Two links keep the grapple's jaws in step. You are designing the piece between a link's two eyes; 600 a year.

The eyes are steel tubes, 53.975 mm across and 26 mm long, with parallel axes 397 mm apart. They will be welded to your part, which lies at the middle of their length.

Room: the link swings through a slot 24 mm wide in the frame's floor, centred on it. In the swing plane, the axis of a 30 mm hinge pin comes within 44 mm of the line between the eyes.

When one jaw jams, the link has to pass on 64 kN, as a push or a pull. It is out in the dirt, and stones may touch it.

Buckling sideways settles the thickness. A bar of 32 x 12.7 mm, taken as free to tilt at both ends over the full 397 mm, buckles at 72 kN. The same bar in 9.53 mm plate would go at 30 kN, under half the load. The eyes' 26 mm length holds the ends steadier than that, so there is some reserve.

The direct stress is 64,000 / (32 x 12.7) = 157 MPa, fine for S355, which also welds easily to the eyes.

At 32 mm wide, the bar passes the hinge pin with 13 mm to spare, and it has more than 5 mm on each side in the floor slot.

It is a straight piece, laser-cut. Each end is hollowed to a radius of 27.04 mm, so it sits round its eye with 0.05 mm of play, finds its own place in the welding jig, and needs no filling of gaps.

The model, in CadQuery:

```python
"""Link bar."""

from math import asin, atan2, cos, degrees, dist, hypot, radians, sin
import cadquery as cq

T13 = 12.7
SIDES = (1, -1)


def polar(r, angle, centre=(0, 0)):
    return centre[0] + r * cos(radians(angle)), centre[1] + r * sin(radians(angle))


HINGE_X, HINGE_Z = 190, 358
TIP = (307, -HINGE_Z)  # the blade's edge, from the hinge
SWING = degrees(atan2(TIP[0], HINGE_Z) + asin(HINGE_X / hypot(*TIP)))  # until the blades meet
LEVER = 68
UPPER = polar(LEVER, 90 + SWING / 2)  # cylinder pin, from the hinge; outward is +x
LOWER = polar(LEVER, -90 + SWING / 2)  # link pin of the left shell
UPPER_X, UPPER_Z = HINGE_X + UPPER[0], HINGE_Z + UPPER[1]
LOWER_X, LOWER_Z = -HINGE_X - LOWER[0], HINGE_Z + LOWER[1]
LINK_L = dist((UPPER_X, UPPER_Z), (LOWER_X, LOWER_Z))
LINK_EYE_D = 53.975
LINK_BAR_W = 32
LINK_BAR_T = T13

bar = (
    cq.Workplane("XY")
    .rect(LINK_L, LINK_BAR_W)
    .extrude(LINK_BAR_T)
    .faces(">Z")
    .workplane(origin=(0, 0, LINK_BAR_T))
    .pushPoints([(s * LINK_L / 2, 0) for s in SIDES])
    .hole(LINK_EYE_D + 2 * 0.05)
)

result = bar
```
